Please design the catch wheel of a robot joint's brake. When power fails, a hardened 5 mm pin drops parallel to the motor shaft and must stop this wheel, while the shaft slips to rest inside it.

The shaft's seat is Ø36. On each side of the wheel lies a bronze washer, 36.2 × 52, and a spring presses the stack with 520 N. The pin's axis is 34.5 mm from the shaft's. Its tip waits 1 mm above the wheel and drops 3 mm. Nothing else stands within 50 mm of the axis at that height.

The stack slips at 4.1 Nm. The motor turns at up to 2,020 rpm and drives the joint through 101:1; the joint may sink by 1° at most before the pin catches. 8,000 are needed each year.

The pin strikes the edge and the washers rub the faces, so both must be hard and the faces flat. I blank the star from C45, harden and temper it, and grind it.

It is 2 mm thick. The pin drops 3 mm from 1 mm above, so it just crosses the full thickness.

Six lobes are enough for a joint at rest: in the worst case the motor turns one pitch, 60°, which is 0.6° at the joint. At 2,020 rpm it turns a further 12.1° in each millisecond of the pin's fall. The limit of 1° is 101° at the motor, which leaves the pin (101 - 60) / 12.1 = 3.4 ms to fall; that fall is still to be timed. The lobes are 6 mm wide and end at radius 36, 1.5 mm beyond the pin's axis. Slipping at 4.1 Nm presses the pin with 4.1 / 0.0345 = 119 N. On a 4.5 mm lever that bends a lobe's root with 119 × 4.5 / 12 = 45 MPa, little for hardened steel.

The blow is far harder. At 2,020 rpm the star itself, 28 g, brings 0.4 J to the pin. To stop it within 0.1 mm takes 4,000 N on average, and 4,000 × 4.5 / 12 = 1,500 MPa at the root, which is past the yield point. So the star must be tempered to about 45 HRC, for a lobe to bend slightly rather than break off. Catches at full speed must still prove this before the star is made in numbers.

Between the lobes the body never falls below radius 27, so the washers' 26 mm are fully backed. The Ø36.2 bore turns freely on the shaft. Root corners have 2 mm radii.

The model, in FreeCAD:

```python
"""Large brake star."""

import FreeCAD as App
import Part
from FreeCAD import Vector
import math

STAR_T = 2  # brake stack
LOBES = 6
LOBE_W = 6
LOBE_PAST = 1.5

brake_seat, lock_d = 36, 54
pin_r = lock_d / 2 + 7.5


def circle_of(count, start=0):
    return [start + k * 360 / count for k in range(count)]


def upright_edges(shape, r0, r1):
    """The star's edges along z that lie between the radii r0 and r1."""
    return [e for e in shape.Edges
            if abs(e.CenterOfMass.z - STAR_T / 2) < 0.01
            and r0 < math.hypot(e.CenterOfMass.x, e.CenterOfMass.y) < r1]


root, tip = lock_d / 2 + 3, pin_r + LOBE_PAST
lobe = [Vector(root, -LOBE_W / 2, 0), Vector(tip, -LOBE_W / 2, 0), Vector(tip, LOBE_W / 2, 0), Vector(root, LOBE_W / 2, 0)]
corners = [App.Rotation(Vector(0, 0, 1), a).multVec(p) for a in circle_of(LOBES) for p in lobe]

star = Part.Face(Part.makePolygon(corners + corners[:1])).extrude(Vector(0, 0, STAR_T))
star = star.makeFillet(2, upright_edges(star, 0, pin_r))
star = star.makeFillet(1, upright_edges(star, pin_r, tip + 1))
star = star.cut(Part.makeCylinder((brake_seat + 0.2) / 2, STAR_T))

result = star
Part.show(result)
```
